Lower body of an outdoor robot, 300 a year. It keeps out splash and stones from −10 to 40 °C; a steel frame inside carries the payload and the wheels. Datum: middle of the underside, y rearward, z up.

- Frame: 268 × 357, underside at z 9, M4 screws from above at (±100, ±62) and (±100, ±165). M5 screws pass each end at x ±40, z 51.
- Bumpers: flat backs leaning out 1°, at y ±183 at z 0. M4 screws at x ±122, z 63 and 123; a 14 mm lead hole at x 0, z 126.
- Axles: 22 mm grommet holes in the sides at y ±135, z 25.
- Rear panel, z 81: a 19 mm switch at x −62, 12 mm fittings at x −28 and 62.
- Deck: 297 × 370, on a 3 mm wide gasket whose underside is at z 141. Its lip, 290 × 363, hangs inside the walls to z 136.
- The tyres leave 307 mm of width.

The body must be tight and light but carries no payload, so I mould it in PC-ABS with 3 mm walls. One piece has no seam below the deck.

The floor is 280 × 366. The sides lean out 3.5°, which frees them from the mould and brings the rim to the deck's 297 mm. The ends lean 1°, parallel to the bumpers.

Eight bosses meet the frame at z 9, and the body hangs from it by their screws. Their 5 mm holes for threaded inserts are 7 deep and stop 2 mm above the underside, so no frame screw pierces the floor. Floor ribs end at z 7, clear of the frame; shallow ribs stiffen the long sides up to z 133, below the deck's lip.

All 21 wall holes face across the mould's opening direction and would need slides on four sides. At 300 a year, drilling them in a jig is cheaper.

CAD program (CadQuery, mm):

```python
"""Tub."""

from math import radians, tan
import cadquery as cq

TYRE_R = 127
WHEELBASE = 270
AXLE_Y = WHEELBASE / 2
WALL = 3
RIB = 1.8
DRAFT = 1
BOSS_DRAFT = 0.6
INSERT_D = 5
INSERT_HOLE = 7
BOSS_D = 9.6
FOAM_SET = 2
CLEAR = {3: 3.4, 4: 4.5, 5: 5.5, 6: 6.6}  # ISO 273 clearance holes
DECK_Z, TUB_Z = 248, 102
TUB_H = DECK_Z - WALL - FOAM_SET - TUB_Z
TUB_W, TUB_L, TUB_R = 140, 183, 4  # half sizes at the floor, corner radius
SIDE_DRAFT = 3.5
GROMMET_HOLE = 22
POCKET_SCREW_X, POCKET_SCREW_Z = 40, 153
PANEL_X, RESET_X, PANEL_Z = 62, -28, 183  # power button, charge socket and reset button in the rear panel
BUTTON_D, CHARGE_D, RESET_D = 19, 12, 12
SERVICE_LEAD_Z, SERVICE_LEAD_D = 228, 14  # the lead's plug passes this hole, and a slit grommet closes it
FLOOR_RIBS_X, FLOOR_RIBS_Y, FLOOR_RIB_H = (-70, 0, 70), (-100, -30, 30, 100), 4
WALL_RIBS_Y, WALL_RIB_X = (-100, -30, 30, 100), 135
BUMPER_SCREWS = [(x, z) for x in (-122, 122) for z in (165, 225)]
RAIL_Z = 111
FRAME_SCREWS = [(100, 165), (100, 62)]
FOOT = (149, 223, 17)


def slope(angle):
    return tan(radians(angle))


def tub_side(z):
    """Half width of the tub's outside at a height above the ground."""
    return TUB_W + (z - TUB_Z) * slope(SIDE_DRAFT)


def tub_end(z):
    """Half length of the tub's outside at a height above the ground."""
    return TUB_L + (z - TUB_Z) * slope(DRAFT)


def mirrored(points):
    """Each point in all four quadrants."""
    return [(sx * x, sy * y) for x, y in points for sx in (-1, 1) for sy in (-1, 1)]


def boss(diameter, height):
    """A drafted boss; diameter is at its free end."""
    root = diameter / 2 + height * slope(BOSS_DRAFT)
    return cq.Solid.makeCone(root, diameter / 2, height)


def rib(start, end, root_z, tip_z):
    """A drafted rib between two points of the plan."""
    run = cq.Vector(*end) - cq.Vector(*start)
    root = RIB + abs(tip_z - root_z) * slope(BOSS_DRAFT)
    tip = root - 2 * abs(tip_z - root_z) * slope(BOSS_DRAFT)
    plane = cq.Plane(origin=(*start, 0), xDir=cq.Vector(0, 0, 1).cross(run), normal=run)
    return (
        cq.Workplane(plane)
        .polyline([(-root / 2, root_z), (root / 2, root_z), (tip / 2, tip_z), (-tip / 2, tip_z)])
        .close()
        .extrude(run.Length)
    )


def tub_body(inset=0.0, above=0.0):
    """The tub's skin, or what lies inset inside it; z = 0 is its underside."""
    top = TUB_H + above
    return (
        cq.Workplane("XY", origin=(0, 0, inset))
        .rect(2 * (tub_side(TUB_Z + inset) - inset), 2 * (tub_end(TUB_Z + inset) - inset))
        .workplane(offset=top - inset)
        .rect(2 * (tub_side(TUB_Z + top) - inset), 2 * (tub_end(TUB_Z + top) - inset))
        .loft(ruled=True)
        .edges("not >Z")
        .fillet(TUB_R - 0.85 * inset)
    )


def end_wall(side, x, z):
    """The plane on the outside of the front (-1) or rear (1) wall, its z pointing out."""
    return cq.Plane(origin=(x, side * tub_end(z), z - TUB_Z), xDir=(1, 0, 0), normal=(0, side, -slope(DRAFT)))


def side_wall(side, y, z):
    return cq.Plane(origin=(side * tub_side(z), y, z - TUB_Z), xDir=(0, 1, 0), normal=(side, 0, -slope(SIDE_DRAFT)))


def tub_holes():
    """Each hole that is drilled after moulding: its plane on the outside, and its diameter."""
    holes = [(side_wall(s, y, TYRE_R), GROMMET_HOLE) for s in (-1, 1) for y in (-AXLE_Y, AXLE_Y)]
    for s in (-1, 1):
        holes += [(end_wall(s, x, POCKET_SCREW_Z), CLEAR[5]) for x in (-POCKET_SCREW_X, POCKET_SCREW_X)]
        holes += [(end_wall(s, x, z), CLEAR[4]) for x, z in BUMPER_SCREWS]
        holes += [(end_wall(s, 0, SERVICE_LEAD_Z), SERVICE_LEAD_D)]
    holes += [(end_wall(1, -PANEL_X, PANEL_Z), BUTTON_D + 0.2), (end_wall(1, PANEL_X, PANEL_Z), CHARGE_D + 0.2), (end_wall(1, RESET_X, PANEL_Z), RESET_D + 0.2)]
    return holes


drilled = True

boss_top, rib_top = RAIL_Z - TUB_Z, TUB_H - 8
tub = tub_body().cut(tub_body(WALL, 1))
for x in FLOOR_RIBS_X:
    tub = tub.union(rib((x, 1.5 - TUB_L), (x, TUB_L - 1.5), WALL - 1, WALL + FLOOR_RIB_H))
for y in FLOOR_RIBS_Y:
    tub = tub.union(rib((1.5 - TUB_W, y), (TUB_W - 1.5, y), WALL - 1, WALL + FLOOR_RIB_H))

rib_limit = tub_body(WALL / 2)
rib_gap = cq.Workplane("XY").rect(2 * WALL_RIB_X, 2 * TUB_L).extrude(TUB_H, taper=-2)
for y in WALL_RIBS_Y:
    wall_ribs = rib((-FOOT[0], y), (FOOT[0], y), WALL + FLOOR_RIB_H - 1, rib_top)
    tub = tub.union(wall_ribs.intersect(rib_limit).cut(rib_gap))

frame_boss = boss(BOSS_D, boss_top - WALL + 1)
for x, y in mirrored(FRAME_SCREWS):
    tub = tub.union(cq.Workplane(obj=frame_boss.translate(cq.Vector(x, y, WALL - 1))))
tub = tub.cut(
    cq.Workplane("XY", origin=(0, 0, boss_top))
    .pushPoints(mirrored(FRAME_SCREWS))
    .circle(INSERT_D / 2)
    .extrude(-INSERT_HOLE)
)
for plane, diameter in tub_holes() if drilled else []:
    tub = tub.cut(cq.Workplane(plane).cylinder(2 * WALL + 1, diameter / 2))

result = tub
```
